- Carries a drone's flight controller on soft mounts, so that its gyros don't feel the rotors, which shake at 38 Hz and above.
- Controller: 70 x 42 mm, 66 g, stuck on top with mounting tape.
- Below: four gel dampers, 8 mm across, each of 0.3 N/mm, with M3 threads at (±39, ±22.5) mm from the centre.
- Controller, plate and dampers together should ride at about 20 Hz.
- Power plugs stand all round and leave a space of 100 x 64 mm.
- Dry, inside the body. 200 a year.

The plate is part of the sprung mass, so its weight matters as much as its stiffness. Four dampers give 1.2 N/mm. For 20 Hz they need 1200 / (2π x 20)² = 0.076 kg, which leaves about 10 g beside the 66 g controller.

Phenolic laminate of 2 mm meets this. A plate of 90 x 57 mm with a window of 40 x 22 mm has 8.4 cm³, or about 12 g. That gives 19.7 Hz, well under the slowest rotor.

The outline follows from the dampers: 6 mm beyond each hole, with corners of the same radius, so each 8 mm damper is fully covered. The window lies under the controller, where it saves weight and still leaves about 2000 mm² for the tape. The holes are 3.4 mm for M3. Drilling and routing from plate needs no tooling.

The part in build123d (millimetres):

```python
"""Controller plate."""

from build123d import *

def corners(x, y):
    return [(x, y), (-x, y), (-x, -y), (x, -y)]


CUT = Mode.SUBTRACT
M3_CLEAR = 3.4
PLATE_T = 2
BOARD_HOLES = corners(39, 22.5)

with BuildPart() as plate:
    with BuildSketch():
        RectangleRounded(2 * BOARD_HOLES[0][0] + 12, 2 * BOARD_HOLES[0][1] + 12, 6)
        RectangleRounded(40, 22, 6, mode=CUT)
        with Locations(*BOARD_HOLES):
            Circle(M3_CLEAR / 2, mode=CUT)
    extrude(amount=PLATE_T)

result = plate.part
```
